Here's the lid of a slide-in drone battery. It closes the case, guides the pack and locks it in the aircraft until a thumb releases it.

Datum: aircraft centre in plan, at ground level under its feet, y aft, z up. The case rim is at z 22.5, 27.4 mm wide with 0.7 mm walls, narrowing to a 23.2 mm nose from y -3.5 to -8.5; its tail is near y 51, and the wall there has a notch from x -6.8 to 6.8, open at the rim and down to z 19.5. Screws, 1.4 x 5 mm, go in at x ±8.3, y 0 and x ±9.8, y 42.4. The front pair must also clamp a circuit board whose top is at z 19.4; the case's posts for the rear pair end at the same height. The board's charge lamp is at x -4.9, y 1.7. A foam pad on the cell reaches z 19.5 and wants about 1.4 mm of squeeze.

The aircraft's deck is 0.7 mm thick with its underside at z 23.5. It has a slot from x -6.5 to 6.5 and y 44.2 to 48. Below it, rails have side walls at x ±15.1 and lips reaching in to x ±14, tops at z 22.3, as far aft as y 35.5.

In a fall the pack pulls aft with 31 N. 200,000 a year.

One moulding can be lid, runner and latch if the plastic bends repeatedly, so I use polypropylene. The plate is 0.8 mm thick, which leaves 0.2 mm under the deck and 0.2 mm over the rail lips. Its flanges reach x ±14.85 and overlap the lips by 0.85 mm.

The latch is a tongue 13 mm wide, cut free by 1 mm slits and 2.4 mm thick at its root. Its barb rises 1.2 mm past the deck's underside, with a 30 degree ramp for going in and a square face for holding. Releasing it strains the root by about 1.5 x 2.4 x 1.2 / 17.5² = 1.4%. The 31 N bears on 11 x 0.7 mm of deck edge, 4 MPa.

The tongue ends in a thumb tab at y 54, with a horn on each side against accidental presses. Ribs stiffen its root, and two of them run forward and press the foam. Four screw bosses reach down to z 19.4, the front two onto the circuit board, and a 1.2 mm hole shows the lamp.

CAD program (FreeCAD, mm):

```python
"""Battery lid."""

import math
import FreeCAD as App
import Part
from FreeCAD import Vector

WALL = 0.7
DRAFT = 1
SEAM_Z = 31  # where the upper shell meets the lower frame
GAP = 0.2  # between mouldings that slide
GUARD_FOOT_Z = 23.5
BELLY_Z = 6.8
PLAN_SEAM = [(13.9, -60), (14.3, -42), (14.4, -30), (14.4, -25.5), (14.4, -22.5), (14.4, -18), (14.4, 5), (14.4, 30), (13.4, 46.8), (13.1, 51), (9, 51.5), (0, 52.1)]
PLAN_BELLY = [(12.2, -60), (12.3, -42), (12.4, -30), (12.4, -25.5), (12.4, -22.5), (12.4, -18), (12.4, 5), (12.4, 30), (12.3, 45.4), (12.3, 49.6), (8.1, 49.9), (0, 50.1)]
CLEAR_D = 1.7
COUNTERBORE_D = 2.95
BAY_Y = -3.9
BAY_DRAFT = 0.55
OVERTRAVEL = 0.4  # the pack goes in so far past the place where its latch drops in
DECK_Z = GUARD_FOOT_Z
LID_T = 0.8
LID_Z = DECK_Z - GAP - LID_T
PACK_NOSE_Y, PACK_NOSE_W, PACK_NOSE_R = -8.5, 23.2, 1.2
FLANGE_X, FLANGE_END_Y, TAPER_X, TAPER_ANGLE = 14.85, 35.5, 12.7, 23  # the lid's flanges; they and the case's shoulders taper to the front
LATCH_ROOT_Y, LATCH_Y, LATCH_END_Y = 30.5, 48, 54  # root, holding face and thumb tab of the tongue in the lid
LATCH_W, LATCH_BARB, LATCH_T, LATCH_TAB_T, LATCH_SLIT = 13, 1.2, 2.4, 1.5, 1
HORN_W = 2.4
CELL = (20, 35, 7)
CELL_PAD, PAD_SQUEEZE = (14, 20, 5), 1.4  # soft foam on the cell, pressed by two ribs of the lid
PACK_SCREWS = [(side * x, y) for x, y in ((8.3, 0), (9.8, 42.4)) for side in (1, -1)]  # the front pair clamps the pack's board
CHARGE_LAMP_AT, LAMP_HOLE_D = (-4.9, 1.7), 1.2
BOARD_T = 0.8
PACK_BOARD_Z = 18.6
PACK_BOARD_REAR_Y = 4.4
CELL_TOP_Z = BELLY_Z + WALL + CELL[2]
PACK_TOP_Z = PACK_BOARD_Z + BOARD_T


def lean(height, angle=DRAFT):
    return height * math.tan(math.radians(angle))


def polar(radius, angle, centre=(0, 0)):
    return centre[0] + radius * math.cos(math.radians(angle)), centre[1] + radius * math.sin(math.radians(angle))


def outline(points, z):
    """A closed polygon of (x, y) at one level."""
    corners = [Vector(x, y, z) for x, y in points]
    return Part.makePolygon(corners + corners[:1])


def prism(points, start, end):
    """A polygon of (y, z), drawn out along x."""
    corners = [Vector(start, y, z) for y, z in points]
    return Part.Face(Part.makePolygon(corners + corners[:1])).extrude(Vector(end - start, 0, 0))


def rounded_plate(width, y_start, y_end, radius):
    """A plate of the lid's thickness with round corners, centred in x."""
    plate = Part.makeBox(width, y_end - y_start, LID_T, Vector(-width / 2, y_start, LID_Z))
    upright = [e for e in plate.Edges if abs(e.Vertexes[0].Z - e.Vertexes[1].Z) > LID_T / 2]
    return plate.makeFillet(radius, upright)


def post(d, z_root, z_tip, at):
    """A round boss or cored hole that narrows downward from its root to its tip."""
    height = z_root - z_tip
    return Part.makeCone(d / 2, d / 2 - lean(height), height, Vector(at[0], at[1], z_root), Vector(0, 0, -1))


def both_sides(shape):
    return [shape, shape.mirror(Vector(0, 0, 0), Vector(1, 0, 0))]


def fuselage_plan(half, z, inset):
    corners = [Vector(x, y, z) for x, y in half + [(-x, y) for x, y in half[-2::-1]]]
    inward = []
    for a, b in zip(corners, corners[1:]):
        along = (b - a).normalize()
        inward.append(Vector(-along.y, along.x, 0))
    points = [p + (m + n) * (inset / (1 + m.dot(n))) for p, m, n in zip(corners, inward[:1] + inward, inward + inward[-1:])]
    spans = len(points) - 3
    curve = Part.BSplineCurve()
    curve.buildFromPolesMultsKnots(points, [4] + [1] * (spans - 1) + [4], [float(k) for k in range(spans + 1)], False, 3)
    return Part.Face(Part.Wire([curve.toShape(), Part.LineSegment(points[-1], points[0]).toShape()]))


def battery_bay(back=0, top=DECK_Z, way=1):
    """All that lies under the deck and behind the belly. Its front is drafted for the frame (1) or for the battery's case (-1)."""
    front = [(BAY_Y + back - way * lean(DECK_Z - z, BAY_DRAFT), z) for z in (top, 0)]
    return prism([*front, (60, 0), (60, top)], -15, 15)


def belly_plan(z, inset):
    """The outline of belly and battery at one level."""
    share = (SEAM_Z - z) / (SEAM_Z - BELLY_Z + 0.5)
    return fuselage_plan([(x + (u - x) * share, y + (v - y) * share) for (x, y), (u, v) in zip(PLAN_SEAM, PLAN_BELLY)], z, inset)


def rib(length, width, z_root, z_tip, draft=0.6):
    """A drafted rib about the z axis; length and width hold at its root."""
    sections = []
    for z in (z_root, z_tip):
        less = 2 * lean(abs(z - z_root), draft)
        x, y = (length - less) / 2, (width - less) / 2
        sections.append(outline([(-x, -y), (x, -y), (x, y), (-x, y)], z))
    return Part.makeLoft(sections, True, True)


def shoulder_cut():
    """Cuts the lead-in on the left front corner of case and lid. It fades out downward, where the case is narrower."""
    start = (TAPER_X, BAY_Y + OVERTRAVEL)
    ends = [polar(reach, 90 - TAPER_ANGLE, start) for reach in (-1, 8)]
    sections = []
    for z in (DECK_Z, BELLY_Z):
        sections.append(outline([(x - lean(LID_Z - z, 0.6), y) for x, y in ends] + [(20, ends[1][1]), (20, ends[0][1])], z))
    return Part.makeLoft(sections, True, True)


def latch_tongue():
    """Its barb goes under the deck on a ramp of 30 degrees and holds on a square face; the tab behind the tail presses it out."""
    top, rise = LID_Z + LID_T, GAP + LATCH_BARB
    under = [(LATCH_ROOT_Y - 7, LID_Z), (LATCH_ROOT_Y - 2, top - LATCH_T), (LATCH_ROOT_Y + 10, top - LATCH_T), (LATCH_END_Y, top - LATCH_TAB_T)]
    tongue = prism([*under, (LATCH_END_Y, top), (under[0][0], top)], -LATCH_W / 2, LATCH_W / 2)
    tab_corners = [e for e in tongue.Edges if all(abs(v.Y - LATCH_END_Y) < 0.001 for v in e.Vertexes) and abs(e.Vertexes[0].Z - e.Vertexes[1].Z) > 0.1]
    tongue = tongue.makeFillet(1.5, tab_corners)
    barb = prism([(LATCH_Y - 0.6 - lean(rise, 60), top), (LATCH_Y - 0.02, top), (LATCH_Y - 0.03, top + rise), (LATCH_Y - 0.6, top + rise)], 1 - LATCH_W / 2, LATCH_W / 2 - 1)
    return tongue.fuse(barb).removeSplitter()


HORN_X = LATCH_W / 2 + LATCH_SLIT + HORN_W / 2


def make_battery_lid():
    """Screwed to the case. Its flanges run in the frame's rails."""
    top, front, seat = LID_Z + LID_T, BAY_Y + OVERTRAVEL, PACK_TOP_Z + LID_T
    slit = LATCH_W / 2 + LATCH_SLIT

    lid = belly_plan(LID_Z, 0).extrude(Vector(0, 0, LID_T))
    lid = lid.common(battery_bay(OVERTRAVEL, way=-1))
    lid = lid.fuse([
        rounded_plate(PACK_NOSE_W, PACK_NOSE_Y, PACK_NOSE_Y + 12, PACK_NOSE_R),
        rounded_plate(2 * FLANGE_X, front + 1, FLANGE_END_Y, 1),
        rounded_plate(2 * HORN_X + HORN_W, LATCH_END_Y - 6, LATCH_END_Y, 1),
    ]).removeSplitter()
    lid = lid.cut(both_sides(shoulder_cut()))

    # lip that locates it in the case
    lip = belly_plan(LID_Z - 1, WALL + 0.15).extrude(Vector(0, 0, 1))
    lip = lip.cut(belly_plan(LID_Z - 1, 2 * WALL + 0.15).extrude(Vector(0, 0, 1)))
    lip = lip.common(battery_bay(OVERTRAVEL + 6))
    lid = lid.fuse(lip).removeSplitter()

    lid = lid.fuse([post(COUNTERBORE_D + 2 * WALL + 0.1, LID_Z, PACK_TOP_Z, at) for at in PACK_SCREWS]).removeSplitter()
    lid = lid.cut([post(COUNTERBORE_D + 0.1, top, seat, at) for at in PACK_SCREWS])
    lid = lid.cut([Part.makeCylinder(CLEAR_D / 2, seat - PACK_TOP_Z, Vector(x, y, PACK_TOP_Z)) for x, y in PACK_SCREWS])

    lid = lid.cut(Part.makeBox(2 * slit, LATCH_END_Y - LATCH_ROOT_Y, DECK_Z - LID_Z + 1, Vector(-slit, LATCH_ROOT_Y, LID_Z - 1)))
    lid = lid.fuse(latch_tongue()).removeSplitter()

    # stiffens the tongue's root
    stiffener = rib(2 * TAPER_X - 0.4, 2 * WALL, LID_Z, CELL_TOP_Z + CELL_PAD[2] + 0.1, 2)
    lid = lid.fuse(stiffener.translated(Vector(0, LATCH_ROOT_Y - WALL, 0))).removeSplitter()

    # carry the tongue's moment forward, and press the foam
    span = LATCH_ROOT_Y - PACK_BOARD_REAR_Y - 1
    presser = rib(LID_T + 0.1, span, LID_Z, CELL_TOP_Z + CELL_PAD[2] - PAD_SQUEEZE, 0.55)
    lid = lid.fuse([presser.translated(Vector(side * CELL_PAD[0] * 0.7 / 2, LATCH_ROOT_Y - span / 2, 0)) for side in (1, -1)]).removeSplitter()

    lid = lid.cut(Part.makeCylinder(LAMP_HOLE_D / 2, LID_T, Vector(CHARGE_LAMP_AT[0], CHARGE_LAMP_AT[1], LID_Z)))
    return lid.removeSplitter()


result = make_battery_lid()
Part.show(result)
```
